A line laser and a heat sensor look out through a rover's front panel and are aimed together on a small ball arm. This part joins the three. Datum: the arm's top face and the axis of its stud; forward is toward the panel.

- Stud: M4, standing 6 mm up.
- Panel: inner face 20.5 mm ahead. Its openings are centred above the stud, at 24.7 mm for the laser and 8.5 mm for the sensor.
- Laser: 12 mm barrel with a 14 mm collar ahead of the mount. It must slide and turn for setting, then be locked.
- Sensor board: 31 x 17 mm, two M2.5 screws 24 mm apart on its centre line; its back lies 9 mm ahead of the stud.
- Looking forward, hands reach it from the left only; a wall stands 29.5 mm from the stud's axis on the right.
- The whole tilts 5° down. Static load, indoors.
- Two are needed each year.

Laser and sensor must stay parallel when the arm is moved, so one solid block holds both. It is milled from 6061 plate, 32 x 35 x 18 mm, then cross-drilled.

The laser lies in a reamed 12 mm bore, 18 mm long, which guides the barrel over one and a half diameters. One M3 set screw from the open side locks it. Loosened, it lets the barrel slide and turn.

The front face is the sensor's seat, 9 mm ahead of the stud, with two M2.5 threads 6 mm deep. That leaves 11.5 mm to the panel for the sensor's can and for tilting. The board's upper edge is at 17 mm and the laser's collar comes down to 17.7 mm, so they do not touch.

The stud screws into an M4 thread 8 mm deep in the underside, so its 6 mm never bottoms. The upper corners are cut off by 7 mm.

The model, in FreeCAD:

```python
"""Laser mount.

The origin is the middle of the front face's lower edge, 9 mm ahead of the stud's axis; x points left to the open side, y up and z forward.
"""

import FreeCAD as App
import Part
from FreeCAD import Vector

PITCH = {2.5: 0.45, 3: 0.5, 4: 0.7, 5: 0.8, 6: 1, 8: 1}
LEAD_IN = 0.4
LASER_Z = 250.7
LASER_D = 12
THERMAL_Z = 234.5
LASER_MOUNT_Z = 226
LASER_MOUNT = (32, 35, 18)
THERMAL_SCREWS = 24
Y = Vector(0, 1, 0)
MINUS_X = Vector(-1, 0, 0)
MINUS_Z = Vector(0, 0, -1)


def holes(points, along, d, depth, kind="plain", blind=False, mouth=0):
    """Like holes: "plain", "tap", "ream" or "flat" (flat-bottomed); mouth is the diameter of a 90 degree countersink."""
    return [(Vector(*at), along, d, depth, kind, blind, mouth) for at in points]


def pilot(d, depth, kind, blind):
    """Diameter and full depth of the drill that opens a hole."""
    if kind == "tap":
        return round(d - PITCH[d], 2), depth + 2 * PITCH[d] * blind
    if kind == "ream":
        return round((d - 0.2) * 20) / 20, depth + 0.6 * blind
    return d, depth


def drill(part, features):
    """Cuts holes from the part being built, with drill points and countersinks."""
    for at, along, d, depth, kind, blind, mouth in features:
        part = part.cut(Part.makeCylinder(d / 2, depth, at, along))
        if mouth:
            part = part.cut(Part.makeCone(mouth / 2, d / 2, (mouth - d) / 2, at, along))
        if blind and kind != "flat":
            core, deep = pilot(d, depth, kind, blind)
            part = part.cut(Part.makeCylinder(core / 2, deep, at, along))
            part = part.cut(Part.makeCone(core / 2, 0, 0.3 * core, at + along * deep, along))
    return part


def both_sides(half):
    """An outline that is symmetric about the y axis, from its right half."""
    return half + [(-x, y) for x, y in reversed(half) if x]


def laser_mount_outline():
    w, h, _ = LASER_MOUNT
    points = [Vector(x, y, 0) for x, y in both_sides([(w / 2, 0), (w / 2, h - 7), (w / 2 - 7, h)])]
    return Part.Face(Part.makePolygon(points + points[:1]))


LASER_UP, THERMAL_UP = LASER_Z - LASER_MOUNT_Z, THERMAL_Z - LASER_MOUNT_Z
LASER_MOUNT_FACE_HOLES = (holes([(0, LASER_UP, 0)], MINUS_Z, LASER_D, LASER_MOUNT[2], "ream", mouth=LASER_D + 2 * LEAD_IN)
                          + holes([(i * THERMAL_SCREWS / 2, THERMAL_UP, 0) for i in (-1, 1)], MINUS_Z, 2.5, 6, "tap", blind=True))
LASER_MOUNT_SIDE_HOLES = (holes([(LASER_MOUNT[0] / 2, LASER_UP, -LASER_MOUNT[2] / 2)], MINUS_X, 3, 11, "tap")
                          + holes([(0, 0, -LASER_MOUNT[2] / 2)], Y, 4, 8, "tap", blind=True))
outline = laser_mount_outline()
thickness = -LASER_MOUNT[2]
features = LASER_MOUNT_FACE_HOLES + LASER_MOUNT_SIDE_HOLES

plate = outline.extrude(Vector(0, 0, thickness))
result = drill(plate, features)
Part.show(result)
```
